Between a survey drone's deck (z = 0, x forward from the centre) and its top cover, this shell separates two batteries and houses the flight controller, 44 x 56 x 24 mm, at x = 98, and an 11 mm camera looking ahead at z = 60. The batteries are 94.6 mm tall, fill x = −121 to 44 from 12.5 mm either side outwards, slide in from the rear, and plug into 15 x 28 mm sockets at x = 46, y = ±23.5, z = 47; a latch bar turns 90° on the rear end at z = 50. Screws of 3.5 mm hold the shell at (−80, 0), (0, 0) and (62, ±30), a 25 mm duct collar rises at (62, 0), and the cover's rim, 112 mm wide from x = −121 to 137, lies at z = 98.7 on 1 mm sealing foam, its screw seats 17 mm higher at (−25, ±45) and (96, ±41); 600 a year, used in snow.

One PC-ABS injection moulding can be both the wall between the batteries and the box for the controller. It is a hollow spine, 24 mm wide at the top and narrower below for draft, that widens into a nose ahead of x = 46. Walls are 2.2 mm.

A 3 mm flange roofs the battery bays with its underside at 95 mm, 0.4 mm above the packs, and carries rails and stops for their upper ends. The socket windows face rearward and need slides in the mould.

The cover rests on four posts that rise to 115.7 mm. They, and not the screw torque, set the foam's gap at 0.7 mm, a 30% squeeze. The front pair stand on hollow 14 mm towers, so no wall gets thick.

At the rear, a boss with two lobes stops the latch at both ends of its quarter turn, and holes in the lobes leave room for a sprung ball.

The model, in CadQuery:

```python
"""Body shell."""

from math import radians, tan
import cadquery as cq

DRAFT, PIN_DRAFT = 1, 0.6
PILOT = {2.2: 1.8, 2.9: 2.4, 3.5: 2.9}  # holes for thread-forming screws
TAPPING_CLEAR = {2.2: 2.5, 2.9: 3.5, 3.5: 4}
GASKET_GAP = 0.7
BODY_REAR = -121
BODY_Y = 56
SHELL_SCREWS = [(-80, 0), (0, 0), (62, -30), (62, 30)]
DUCT_AT = (62, 0)
DUCT_COLLAR_D = 25
RAILS, RAIL_H, RAIL_FROM, RAIL_TO, LEAD_IN = [(12.3, 10.6), (52.3, 54.8)], 3, -108, 42, 1.2  # guiding face and back of each rail
WALL, BAY_H, FLANGE_T = 2.2, 95, 3
BODY_PLAN = [(BODY_REAR, 50), (-115, BODY_Y), (104, BODY_Y), (137, 35)]
TUB_TOP = [(-110, 12), (46, 12), (46, 55.7), (103.9, 55.7), (136.7, 34.8)]
TUB_BOTTOM = [(-108.3, 10.3), (47.7, 10.3), (47.7, 54), (99, 54), (129, 34.9)]
COVER_SCREWS = [(-25, -45), (-25, 45), (96, -41), (96, 41)]
POST_H = 17
TOWER_D = 14
LATCH_Z = 50
LATCH_BOSS_D = 12.5
DETENT_R = 8.5
DETENT_DEPTH = 10
BALL_D = 4
LOBE_W = 9
CONTACT_W = 15
CONTACT_H = 28
CONTACT_Y = 23.5
CONTACT_X = 45.7
PILOT_CAMERA_Z = 60
CAMERA_D = 11
PACK_L = 165
PACK_H = 94.6
PACK_R = 6
PACK_FRONT = BODY_REAR + PACK_L
PAD_Y = 42.5
STOP_T = 2.6
STOP_H = PACK_R + 5
STOP_X = PACK_FRONT + 0.2 + STOP_T / 2


def mirrored(half):
    """A whole outline, anticlockwise, from its +y half."""
    return [(x, -y) for x, y in half] + half[::-1]


def rounded(points, radius, z):
    """The outline of a polygon with round corners, at height z."""
    outline = cq.Wire.makePolygon([cq.Vector(x, y, z) for x, y in points], close=True)
    face = cq.Face.makeFromWires(outline)
    return face.fillet2D(radius, face.Vertices()).outerWire()


def bosses(spots, root, tip, d):
    """Drafted posts along z, d across at the tip."""
    height = abs(tip - root)
    cone = cq.Solid.makeCone(
        d / 2 + height * tan(radians(PIN_DRAFT)), d / 2, height, dir=cq.Vector(0, 0, tip - root)
    )
    return (
        cq.Workplane("XY", origin=(0, 0, root))
        .pushPoints(spots)
        .eachpoint(lambda loc: cone.moved(loc), True)
    )


def cored(spots, mouth, bottom, d):
    """Drafted holes along z, d across at half their depth."""
    return bosses(spots, mouth, bottom, d - abs(bottom - mouth) * tan(radians(PIN_DRAFT)))


def rods(spots, start, end, d, plane="XY"):
    """Cylinders square to a plane, between two heights above it."""
    return cq.Workplane(plane).workplane(offset=start).pushPoints(spots).circle(d / 2).extrude(end - start)


def block(xs, ys, zs):
    """A box between two values of x, y and z."""
    centre = tuple(sum(pair) / 2 for pair in (xs, ys, zs))
    return cq.Workplane("XY", origin=centre).box(*(abs(b - a) for a, b in (xs, ys, zs)))


def about(size, centre=0):
    return centre - size / 2, centre + size / 2


def rails(base, way):
    """Lips that guide each battery on both sides, and a stop that it meets before its plug bottoms"""
    guides = cq.Workplane("XY")
    narrowing = 2 * STOP_H * tan(radians(PIN_DRAFT))
    for side in (-1, 1):
        for face, back in RAILS:
            tip = face + (LEAD_IN if back > face else -LEAD_IN)
            corners = [(RAIL_FROM, back), (RAIL_TO, back), (RAIL_TO, face), (RAIL_FROM + 8, face), (RAIL_FROM, tip)]
            lip = (
                cq.Workplane("XY", origin=(0, 0, base - 2 * way))
                .polyline([(x, side * y) for x, y in corners])
                .close()
                .extrude(way * (RAIL_H + 2))
            )
            guides = guides.add(lip)
        stop = (
            cq.Workplane("XY", origin=(STOP_X, side * PAD_Y, base))
            .rect(STOP_T, 14)
            .workplane(offset=way * STOP_H)
            .rect(STOP_T - narrowing, 14 - narrowing)
            .loft(ruled=True)
        )
        guides = guides.add(stop)
    return guides


def tub_form(inset=0):
    """Spine and nose as a solid, or the room in them."""
    outlines = []
    for z, plan in ((inset, TUB_BOTTOM), (BAY_H + (FLANGE_T if inset else 0), TUB_TOP)):
        outline = rounded(mirrored(plan), 3.5, z)
        outlines.append(outline.offset2D(-inset)[0] if inset else outline)
    return cq.Workplane(obj=cq.Solid.makeLoft(outlines, True))


def make_body_shell():
    top, towers = BAY_H + FLANGE_T, COVER_SCREWS[2:]
    post = top + GASKET_GAP + POST_H  # the cover seats on the posts, which set the gasket's squeeze

    flange = cq.Workplane(obj=rounded(mirrored(BODY_PLAN), 3.5, BAY_H)).toPending().extrude(FLANGE_T)
    body = tub_form().union(flange).union(rails(BAY_H, -1))

    rear = cq.Workplane("YZ", origin=(TUB_BOTTOM[0][0], 0, LATCH_Z))
    reach = BODY_REAR - TUB_BOTTOM[0][0]
    narrowing = 2 * abs(reach) * tan(radians(DRAFT))
    # boss of the latch
    boss = (
        rear.circle(LATCH_BOSS_D / 2)
        .workplane(offset=reach)
        .circle((LATCH_BOSS_D - narrowing) / 2)
        .loft(ruled=True)
    )
    # its lobes stop the latch's peg, and the upper one holds the detent
    lobe_w = LOBE_W + 0.4
    lobes = (
        rear.slot2D(2 * DETENT_R + lobe_w, lobe_w, 90)
        .workplane(offset=reach)
        .slot2D(2 * DETENT_R + lobe_w - narrowing, lobe_w - narrowing, 90)
        .loft(ruled=True)
    )
    body = body.union(boss).union(lobes).cut(tub_form(WALL))

    for side in (-1, 1):  # lips inside the cover's rim
        body = body.union(
            block((RAIL_FROM, RAIL_TO), (side * (BODY_Y - WALL - 0.3), side * (BODY_Y - WALL - 1.8)), (top, top + 2))
        )

    body = (
        body.union(bosses(towers, WALL, top, TOWER_D))
        .cut(bosses(towers, 0, top - WALL, TOWER_D - 2 * WALL))
        .union(bosses(COVER_SCREWS, top, post, 6.5))
        .cut(cored(COVER_SCREWS, post, top + 1, PILOT[2.9]))
        .cut(rods(SHELL_SCREWS, 0, WALL, TAPPING_CLEAR[3.5]))
        .cut(rods([DUCT_AT], 0, WALL, DUCT_COLLAR_D + 0.6))
        .cut(rods([(0, LATCH_Z)], BODY_REAR, BODY_REAR + 10, 5, "YZ"))
        .cut(
            rods(
                [(0, z) for z in about(2 * DETENT_R, LATCH_Z)],
                BODY_REAR,
                BODY_REAR + DETENT_DEPTH,
                BALL_D + 0.2,
                "YZ",
            )
        )
    )

    for side in (-1, 1):  # windows of the battery sockets
        body = body.cut(
            block((CONTACT_X, CONTACT_X + 5), about(CONTACT_W, side * CONTACT_Y), about(CONTACT_H, PACK_H / 2))
        )
    return body.cut(rods([(0, PILOT_CAMERA_Z)], 125, 140, CAMERA_D, "YZ"))  # pilot's camera


result = make_body_shell()
```
